An acetal idler with a 5 mm bore needs an axle on the wall of a small tracked robot, at a place where the wall has a window for a motor's tail. Heights count from the wall's outer face: the wall is 1.2 mm thick, and a guard with a 3.2 mm hole covers 6 to 7.2 mm. The window, centred on the axle, is 10.4 mm long and 12.4 high with 0.5 mm corners. The motor's can, 12 mm round with flats 10 mm apart, ends 1.6 mm below the face; its terminals reach 0.2 mm above it and mustn't be touched by the wheel. Its leads run from the terminals into a notch in the window's side, from 2.7 mm below the axle to 0.3 above, and need a free way there. The idler's hub is 7.4 mm across and lies between 1.6 and 5.8 mm; its rim, 15.4 mm across inside, comes down to 0.6 mm. With the drive stalled the track pulls with about 5.4 N. The axle must lift out by hand when the guard is off, and should steady the can; 2,000 a year.

The window takes away the wall just where an axle would be fixed, so the pin holds on by the window's corners. Four posts fill the space between these corners and the round can, with 0.1 mm to the board and, as they taper, 0.06 to 0.09 to the can. They are 4.2 mm long and reach 2.6 mm along the can.

A cup 14.4 mm across lies on the wall. Its 0.5 mm recess covers the terminals, and its top, at 1.5 mm, is the idler's inner thrust face. The journal is 4.8 mm, for 0.2 mm of play. A 3 mm tip stands in the guard, so the pull is borne at both ends.

Nylon runs dry against acetal and insulates the terminals. The pin is injection-moulded, which gives posts, cup and journal in one piece. A 2.2 mm core hole keeps the journal from being a thick lump, and the posts taper by 0.5 degrees.

CAD program (FreeCAD, mm):

```python
"""Idler pin. Its cup lies on the wall at z = 0, over the motor's terminals. Four posts fill the window's corners and hold the motor's can; the guard takes the tip."""

import math

import FreeCAD as App
import Part
from FreeCAD import Vector

PLATE = 1.2
ROUTER_R = 0.5  # least inside radius of a routed board
TRACK_ROOM = 6
MOTOR_W = 12
MOTOR_H = 10
MOTOR_PLAY = 0.2  # all round, in the wall's window, through which the motor goes in and out
LEAD_IN = 0.3
HUB_PLAY = 0.2
IDLER_BORE = 5
PIN_PLAY = 0.2
CUP_D, CUP_ROOM, CUP_H = 14.4, 0.5, 1.5
POST_L, POST_FROM, POST_PLAY, POST_DRAFT = 4.2, (3, 4.4), 0.1, 0.5
PIN_CORE_D = 2.2
PIN_CORE_H = 4.6
PIN_TIP_D = 3

can, shoulder = (MOTOR_W + POST_PLAY) / 2, TRACK_ROOM - HUB_PLAY / 2
room = 2 * (MOTOR_PLAY - POST_PLAY)


def post_section(z, inset):
    """Outline of the post in the +x +y corner at height z, drawn in by inset on all sides."""
    x0, y0 = POST_FROM[0] + inset, POST_FROM[1] + inset
    x1, y1 = (MOTOR_H + room) / 2 - inset, (MOTOR_W + room) / 2 - inset
    corner_r, can_r = ROUTER_R - inset, can + inset
    cx, cy = x1 - corner_r, y1 - corner_r
    diagonal = corner_r * math.sqrt(0.5)

    a = Vector(x0, math.sqrt(can_r**2 - x0**2), z)
    b = Vector(x0, y1, z)
    c = Vector(cx, y1, z)
    d = Vector(x1, cy, z)
    e = Vector(x1, y0, z)
    f = Vector(math.sqrt(can_r**2 - y0**2), y0, z)
    middle = (math.atan2(a.y, a.x) + math.atan2(f.y, f.x)) / 2
    return Part.Wire([
        Part.LineSegment(a, b).toShape(),
        Part.LineSegment(b, c).toShape(),
        Part.Arc(c, Vector(cx + diagonal, cy + diagonal, z), d).toShape(),
        Part.LineSegment(d, e).toShape(),
        Part.LineSegment(e, f).toShape(),
        Part.Arc(f, Vector(can_r * math.cos(middle), can_r * math.sin(middle), z), a).toShape(),
    ])


# Posts, with draft and a lead-in at the free end
draft = math.tan(math.radians(POST_DRAFT))
post = Part.makeLoft([
    post_section(0, 0),
    post_section(-POST_L + LEAD_IN, (POST_L - LEAD_IN) * draft),
    post_section(-POST_L, POST_L * draft + LEAD_IN),
], True, True)
post_left = post.mirror(Vector(0, 0, 0), Vector(1, 0, 0))
posts = [post, post_left]
posts += [p.mirror(Vector(0, 0, 0), Vector(0, 1, 0)) for p in posts]

# Cup, pin and tip, hollow from below
cup_r, core_r, tip_r = CUP_D / 2, PIN_CORE_D / 2, PIN_TIP_D / 2
pin_r = (IDLER_BORE - PIN_PLAY) / 2
top = TRACK_ROOM + PLATE
profile = [
    (0, PIN_CORE_H),
    (core_r, PIN_CORE_H),
    (core_r, CUP_ROOM),
    (can, CUP_ROOM),
    (can, 0),
    (cup_r, 0),
    (cup_r, CUP_H - LEAD_IN),
    (cup_r - LEAD_IN, CUP_H),
    (pin_r, CUP_H),
    (pin_r, shoulder - LEAD_IN),
    (pin_r - LEAD_IN, shoulder),
    (tip_r, shoulder),
    (tip_r, top - 1.5 * LEAD_IN),
    (tip_r - 1.5 * LEAD_IN, top),
    (0, top),
    (0, PIN_CORE_H),
]
outline = Part.makePolygon([Vector(x, 0, z) for x, z in profile])
pin = Part.Face(outline).revolve(Vector(0, 0, 0), Vector(0, 0, 1), 360)
pin = pin.makeFillet(LEAD_IN, [
    e for e in pin.Edges
    if isinstance(e.Curve, Part.Circle)
    and abs(e.Curve.Center.z - CUP_H) < 0.01
    and abs(e.Curve.Radius - pin_r) < 0.01
])

result = pin.multiFuse(posts).removeSplitter()
Part.show(result)
```
